An overhead washing carriage needs an upright end frame that joins its cross-members and carries two wheels; 400 a year, the same part for both ends, in constant damp. From the mid-line and the rail top it meets: bearing housings (62.1 mm spigot, four M10 on a 70 square) at ±290, 60 up; cross-member flanges (M10 pairs 90 apart) at ±170, 365 down, and ±220, 170 down; hooks (M10) at ±292, 52 and 105 down; lamp arms (M12) at ±260, 350 down; M18 switches at ±190, 50 down; cover posts (M8) at ±110, 145 down, and 0, 220 down; sensor brackets (M8, reached only from outside) at ±302 and ±340, 160 down; 16 mm grommets at ±325, 215 down; welded cover tabs from ±300 to ±357, 350 down. Lamp leads pass near the mid-line 290 down, and each wheel puts up to 1.1 kN 74 mm outside the outer face.

Nearly everything this part does is hold holes in the right place, so it is one flat plate with the plain holes laser-cut in the same pass as the outline; the four M8 threads are made in a jig. Every hole is mirrored about the mid-line, which lets one part serve both ends.

The wheel overhang gives 1.1 kN × 74 mm = 81 N m at each housing, or 1.2 kN on a pair of bolts 70 mm apart. S235 8 mm thick takes that, and it gives the sensor brackets' M8 bolts a thread as long as their diameter, since no nut can be held behind. The 62.5 mm bores locate the housings by their spigots.

The plate is 736 × 560 mm. A window of 300 × 70 passes the lamp leads; with a second of 260 × 115 higher up it also takes 3.1 kg out. Galvanising covers the cut edges.

The model, in build123d:

```python
"""End plate, drawn flat: x runs from the mid-line, and y up from the plate's middle, 130 under the rail top; the outer face is at z = 8.

The heights in the constants are over the floor, with the rail top at 2750.
"""

from build123d import *

RAIL_TOP = 2750
PLATE = 8
FLAG_Z = 2700
END_HALF, END_BOTTOM, END_TOP = 368, 2340, 2900
END_WINDOWS = [(2460, 300, 70), (2802, 260, 115)]  # height, width, depth
FLANGE_PITCH = 90
LOW_Y, LOW_Z, HIGH_Y, HIGH_Z = 170, 2385, 220, 2580
HOOK_BOLTS = [(292, 2645), (292, 2698)]
SWITCH_Y = 190
LEAD_HOLE = (325, 2535)
WHEEL_Y = 290
WHEEL_D = 120
AXLE_Z = RAIL_TOP + WHEEL_D / 2
UNIT_PITCH = 70
UNIT_HOLE = 62.5
G12, G14 = (20.955, 1.814), (13.157, 1.337)  # ISO 228 pipe threads: major diameter, pitch
PORT_D = 11.8
STAYS = [(-110, 2605), (110, 2605), (0, 2530)]
LIGHT_Z = 2400
LIGHT_ARM_Y = 260
SONAR_Z = 2590
ROOT_BOLTS = (302, 340)
CORE = {3: 2.5, 4: 3.3, 6: 5, 8: 6.8, 10: 8.5, 12: 10.2, 20: 18.5, G14[0]: PORT_D, G12[0]: 19.1}  # tap drills
PITCH = {3: 0.5, 4: 0.7, 6: 1, 8: 1.25, 10: 1.5, 12: 1.75, 20: 1.5, G14[0]: G14[1], G12[0]: G12[1]}
Z = Vector(0, 0, 1)
BOTH = (1, -1)


def at(point, axis=Z, across=None):
    """A place whose z lies along axis, and its x along across."""
    return Location(Plane(origin=point, z_dir=axis, x_dir=across))


def grid(a, b):
    return [(u * a / 2, v * b / 2) for u in BOTH for v in BOTH]


def hole(point, along, d, depth, **more):
    """A drilled hole; depth is that of its full diameter."""
    return dict(at=Vector(point), along=Vector(along).normalized(), d=d, depth=depth, **more)


def tapped(point, along, size, length, through=False, pitch=None, depth=None, **more):
    core = size - pitch if pitch else CORE[size]
    pitch = pitch or PITCH[size]
    depth = depth or length + (0.5 if through else 2) * pitch
    return hole(point, along, core, depth, tap=size, pitch=pitch, length=length, through=through, **more)


def drill(holes):
    """Cuts the holes from the part in hand: bore, drill point, thread at its major diameter, countersink."""
    tools = []
    for h in holes:
        r, depth = h.get("ream", h["d"]) / 2, h["depth"]
        side = [(r, -0.01), (r, depth), (0, depth + (0 if h.get("flat") else 0.6 * r))]
        if "tap" in h:
            end = min(h["length"] + 0.01 * h["through"], depth)
            side[:1] = [(h["tap"] / 2, -0.01), (h["tap"] / 2, end), (r, end)]
        if "sink" in h:
            side[:1] = [(h["sink"] / 2 + 0.01, -0.01), (side[0][0], h["sink"] / 2 - side[0][0])]
        section = Face(Wire.make_polygon([(a, 0, b) for a, b in [(0, -0.01), *side]]))
        tools.append(Solid.revolve(section, 360, Axis.Z).moved(at(h["at"], h["along"])))
    add(tools, mode=Mode.SUBTRACT)


END_Z = (END_BOTTOM + END_TOP) / 2
END_HOLES = [tapped((s * y, SONAR_Z - END_Z, PLATE), -Z, 8, PLATE, True) for s in BOTH for y in ROOT_BOLTS]
STRUT_BOLT_SPOTS = [(s * y + k * FLANGE_PITCH / 2, z) for y, z in ((LOW_Y, LOW_Z), (HIGH_Y, HIGH_Z)) for s in BOTH for k in BOTH]

cuts = [(UNIT_HOLE, WHEEL_Y, AXLE_Z), (13, LIGHT_ARM_Y, LIGHT_Z), (18.5, SWITCH_Y, FLAG_Z), (16, *LEAD_HOLE),
        *[(11, WHEEL_Y + u, AXLE_Z + v) for u, v in grid(UNIT_PITCH, UNIT_PITCH)],
        *[(11, y, z) for y, z in HOOK_BOLTS + STRUT_BOLT_SPOTS if y > 0], *[(9, y, z) for y, z in STAYS if y >= 0]]
with BuildPart() as plate:
    with BuildSketch():
        RectangleRounded(2 * END_HALF, END_TOP - END_BOTTOM, 20)
        for z, width, depth in END_WINDOWS:
            with Locations((0, z - END_Z)):
                RectangleRounded(width, depth, 25, mode=Mode.SUBTRACT)
        for d, y, z in cuts:
            with Locations(*{(y, z - END_Z), (-y, z - END_Z)}):
                Circle(d / 2, mode=Mode.SUBTRACT)
    extrude(amount=PLATE)
    drill(END_HOLES)

result = plate.part
```
